The upper half of a toy quadcopter's body closes over the electronics and carries a lid whose rear is pressed as the power button. Heights are from the ground, plan from the body's middle, rear toward +y.

Requirements:
- Sit on the lower bowl at 50: a hexagon 102 mm across flats, wall 0.7 mm.
- Take four 1.4 x 5 mm screws from below at (±34.5, ±9.5). The bowl's sockets there are 3 mm wide, with floors at 52.
- Carry the lid, 76.2 mm across flats, with its skirt's foot at 68 and top at 70.
- Catch four lid hooks, 3 mm wide, with barbs facing up at 60.35, near (±40, 7) and (±33, -19).
- Guide a 2.2 mm plunger at (0, 26), and stop the lid's rear after about 3 mm of travel.
- Let warm air out round the lid.
- Make 100,000 a year, as light as possible.

A light cover with many small supports suits a polypropylene moulding with 0.7 mm walls. It narrows upward from the seam, so it draws off its core. The mould's other half reaches in through the lid's opening and forms the tops of the webs.

The opening is 77.2 mm across flats, which leaves 0.5 mm round the lid for air. Ten thin webs do the inner work. Four carry the screw bosses, which hang down to 52. Four stand at the hooks, with undersides at 60.5, so each barb drops in with 0.15 mm to spare. One bears the lid at the front. The rear one holds the plunger's guide and ends at 65.2, so the lid's rear stops after 2.8 mm.

The guide's bore is 2.4 mm at its top. Six tabs reach 1.6 mm into the bowl and centre the seam. The long bosses are cored from above against sinks.

The model, in build123d:

```python
"""Upper shell."""

import math
from build123d import *

WALL = 0.7  # polypropylene airframe
DRAFT = math.tan(math.radians(0.6))
PLAY = 0.1  # between mouldings that sit in each other
SMALL_PILOT = 1.1
SMALL_BOSS = 2.9
PILOT_DEPTH = 5
SEAM_Z = 50
RIM_Z = 69
LID_Z = 70
SEAM_RING = (SEAM_Z, 51, 10, 2.2)
SHELL_RINGS = (SEAM_RING, (59.5, 46.5, 8, 1.7), (RIM_Z, 40.2, 6, 1.2))
LID_RING = (LID_Z, 38.1, 4.5, 1.1)
LID_GAP = 0.5
LID_SKIRT_Z = 68
HOOK_PLACES = ((30, -14), (150, 14), (210, 0), (330, 0))  # facet, distance from its middle
HOOK_Z = 60.5
HOOK_PLAY = 0.2
SHELL_SCREWS = [(x, y) for x in (-34.5, 34.5) for y in (-9.5, 9.5)]
SHELL_BOSS_Z, SHELL_WEB_Z = 52, 64
LIP_DEPTH, LIP_W = 1.6, 2.4  # ribs that locate one shell in the other
BOARD_Y = 12.5
SWITCH_AT = (0, 13.5)
PLUNGER_Y = BOARD_Y + SWITCH_AT[1]
PLUNGER_D = 2.2
GUIDE_Z = 61
GUIDE_TOP_Z = 65.2


def post(d, root_z, end_z):
    """A drafted round, d across at its free end."""
    length = abs(end_z - root_z)
    return Solid.make_cone(d / 2 + DRAFT * length, d / 2, length, Plane((0, 0, root_z), z_dir=(0, 0, end_z - root_z)))


def pilot(d, mouth_z, way):
    """A drafted hole for a tapping screw, d across half way down; way is 1 if it runs upward."""
    return post(d - DRAFT * PILOT_DEPTH, mouth_z, mouth_z + way * PILOT_DEPTH)


def rib(x0, x1, thick, root_z, end_z):
    """A drafted rib along x, as thick as given at its free edge."""
    ends = ((root_z, DRAFT * abs(end_z - root_z)), (end_z, 0))
    return Solid.make_loft([Wire.make_polygon([(x0 - g, -thick / 2 - g, z), (x1 + g, -thick / 2 - g, z), (x1 + g, thick / 2 + g, z), (x0 - g, thick / 2 + g, z)]) for z, g in ends], ruled=True)


def rounded(corners, radius, z, swell=0):
    """A level polygon with round corners, whose sides may swell."""
    with BuildSketch(Plane.XY.offset(z)) as outline:
        with BuildLine():
            for a, b in zip(corners, corners[1:] + corners[:1]):
                SagittaArc(a, b, -swell) if swell else Line(a, b)
        make_face()
        fillet(outline.vertices(), radius)
    return outline.sketch.face()


def hexagon(ring, inset=0, z=None):
    """One ring of the body."""
    level, flats, radius, swell = ring
    reach = (flats - inset - swell) / math.cos(math.radians(30))
    corners = [(reach * math.cos(k * math.pi / 3), reach * math.sin(k * math.pi / 3)) for k in range(6)]
    return rounded(corners, radius - inset, level if z is None else z, swell)


def body_sections(rings, wall=0):
    """The three rings of bowl or shell, moved in by a wall that is measured square to the slope."""
    low, high = ((b[1] - a[1]) / (b[0] - a[0]) for a, b in zip(rings, rings[1:]))
    slopes = (1.5 * low - 0.5 * high, (low + high) / 2, 1.5 * high - 0.5 * low)
    return [hexagon(ring, wall * math.hypot(1, slope)) for ring, slope in zip(rings, slopes)]


def hook_place(facet, along):
    """Turns +x onto a point of the lid's swelling edge."""
    _, flats, _, swell = LID_RING
    radius = (((flats - swell) * math.tan(math.radians(30))) ** 2 + swell ** 2) / (2 * swell)
    return Rot(0, 0, facet) * Pos(flats - radius, 0) * Rot(0, 0, math.degrees(along / radius)) * Pos(radius - flats, 0)


HOOKS = [hook_place(*place) for place in HOOK_PLACES]

outside = SEAM_RING[1] + 5
with BuildPart() as shell:
    loft(body_sections(SHELL_RINGS))
    with BuildPart(mode=Mode.SUBTRACT):  # the room and the lid's opening, less the ribs
        loft(body_sections(SHELL_RINGS, WALL))
        split(bisect_by=Plane.XY.offset(RIM_Z - WALL), keep=Keep.BOTTOM)
        extrude(hexagon(LID_RING, -LID_GAP, RIM_Z - 2 * WALL), 2 * WALL, dir=(0, 0, 1))
        # webs that carry the screw bosses and the plunger's guide, and bear the lid (the rear one stops its stroke); four more centre it and catch its hooks
        webs = [(Location((x, y), math.degrees(math.atan2(math.copysign(1, y), math.copysign(math.sqrt(3), x)))), SHELL_WEB_Z, LID_SKIRT_Z) for x, y in SHELL_SCREWS]
        webs += [(Location((0, 2 - LID_RING[1]), -90), LID_SKIRT_Z - 3, LID_SKIRT_Z), (Location((0, PLUNGER_Y), 90), GUIDE_Z + 1, GUIDE_TOP_Z)]
        webs += [(place * Pos(LID_RING[1] + HOOK_PLAY + 0.05, 0), HOOK_Z, LID_SKIRT_Z) for place in HOOKS]
        for place, low, high in webs:
            web = place * rib(0, 20, WALL, RIM_Z, low)
            add(web - Solid.extrude(hexagon(LID_RING, -LID_GAP, high), (0, 0, 5)), mode=Mode.SUBTRACT)
    with Locations(*SHELL_SCREWS):
        add(post(SMALL_BOSS, LID_SKIRT_Z - 0.4, SHELL_BOSS_Z))
        add(pilot(SMALL_PILOT, SHELL_BOSS_Z, 1), mode=Mode.SUBTRACT)
        add(post(SMALL_BOSS - 2 * WALL, LID_SKIRT_Z, SHELL_BOSS_Z + PILOT_DEPTH + WALL), mode=Mode.SUBTRACT)
    with Locations((0, PLUNGER_Y)):
        add(post(PLUNGER_D + 3 * PLAY + 2 * WALL, GUIDE_TOP_Z, GUIDE_Z))
        add(post(PLUNGER_D + 2 * PLAY, GUIDE_Z, GUIDE_TOP_Z), mode=Mode.SUBTRACT)
    # a locating tab on each facet reaches into the bowl
    inner = SEAM_RING[1] - WALL - 2 * PLAY
    with BuildPart(mode=Mode.PRIVATE) as tab:
        with BuildSketch(Plane.XZ):
            Polygon((inner - LIP_W, SEAM_Z - LIP_DEPTH), (inner - 0.8, SEAM_Z - LIP_DEPTH), (inner, SEAM_Z), (inner + 0.4, SEAM_Z), (inner - LIP_W - 0.1, SEAM_Z + 7), align=None)
        extrude(amount=WALL, both=True)
        add(rib(0, outside, WALL, SEAM_Z + 8, SEAM_Z - LIP_DEPTH - 1), mode=Mode.INTERSECT)
    with PolarLocations(0, 6, 30):
        add(tab.part)

result = shell.part
```
